Inside a rotary evaporator's drive head, one part holds the motor, the two plastic shells and the release switch on the bearing carrier; 3,000 a year, with some solvent vapour about. In mm from the hub's axis, x to the rear and y up the head, the carrier's face is 70 across with M4 threads at (±20, ±20) and a 42 mm bearing 0.2 below it, and a 38 mm wheel boss turns in the middle; the motor, with a 17 mm spigot and M3 threads 29 apart along x, sits 74 out at 73° from x and must move to tension its belt. The shells' 3.5 mm screws are at (-56, ±18), (-83, 0), (-27, 127) and (48, 127), an M4 post at (11, 120), the M7 switch at (-100, 0) with a 3 mm lead passing at (-30, 46) and back at (-98, 10), and a hand on the handle at x = -102 brings up to 106 N square to the part, while the shells take the twist.

All these parts meet in one plane, so a flat plate joins them, and one laser cut places every hole relative to the others. Mild steel 3 mm thick is cheap and stiff; zinc plating protects it.

The handle decides the thickness. Beside the carrier the arm is 78 mm wide: 106 x 77 / (78 x 3² / 6) = 70 MPa, against a yield of 235 MPa. At 1.5 mm the stress would be four times as high and the arm would bend for good. Toward the switch, where the moment falls, the arm tapers.

The central hole is 39 mm. It clears the wheel's boss by 0.5 mm and overlaps the 42 mm bearing by 1.5 mm all round, so the plate also keeps the bearing in its seat.

Spigot and motor screws have slots with 2 mm of travel along the line between the two shafts. The belt is tightened by sliding the motor, without a tensioner. A notch 10 mm deep in the edge lets the switch's lead pass from one side to the other. At the arm's end the edge drops to y = 7, so that the lead can pass back to the switch.

The part in CadQuery (millimetres):

```python
"""Motor plate."""

from math import cos, radians, sin
import cadquery as cq

BUTTON_X = -100
PLATE_T = 3
PLATE_PLAN = [(55, 136, 4), (-35, 136, 4), (-35, 60, 3), (-25, 54, 3), (-25, 38, 3), (-35, 31, 5), (-90, 17.5, 3), (-92, 7, 2), (-108, 7, 3),
              (-108, -13, 3), (0, -48, 40), (55, -25, 10)]
ARM_SCREWS = [(-56, -18), (-56, 18), (-83, 0)]
TOP_SCREWS = [(-27, 127), (48, 127)]
POST_AT = (11, 120)
CARRIER_SCREWS = [(x, y) for x in (-20, 20) for y in (-20, 20)]
CENTRES = 74
MOTOR_ANGLE = 73
MOTOR_AT = (CENTRES * cos(radians(MOTOR_ANGLE)), CENTRES * sin(radians(MOTOR_ANGLE)))
MOTOR_TAPS = (-14.5, 14.5)
MOTOR_SCREWS = [(MOTOR_AT[0] + x, MOTOR_AT[1]) for x in MOTOR_TAPS]

plate = cq.Workplane("XY").polyline([(x, y) for x, y, r in PLATE_PLAN]).close().extrude(PLATE_T)
for x, y, r in PLATE_PLAN:
    plate = plate.edges(cq.selectors.NearestToPointSelector((x, y, PLATE_T / 2))).fillet(r)

plate = plate.faces(">Z").workplane(origin=(0, 0, PLATE_T))
for places, d in (([(0, 0)], 39), (CARRIER_SCREWS + [POST_AT], 4.5), (ARM_SCREWS + TOP_SCREWS, 4.2), ([(BUTTON_X, 0)], 7.2)):
    plate = plate.pushPoints(places).hole(d)
for places, d in (([MOTOR_AT], 17.5), (MOTOR_SCREWS, 3.6)):  # the motor slides to tighten the belt
    plate = plate.pushPoints(places).slot2D(2 + d, d, MOTOR_ANGLE).cutThruAll()

result = plate
```
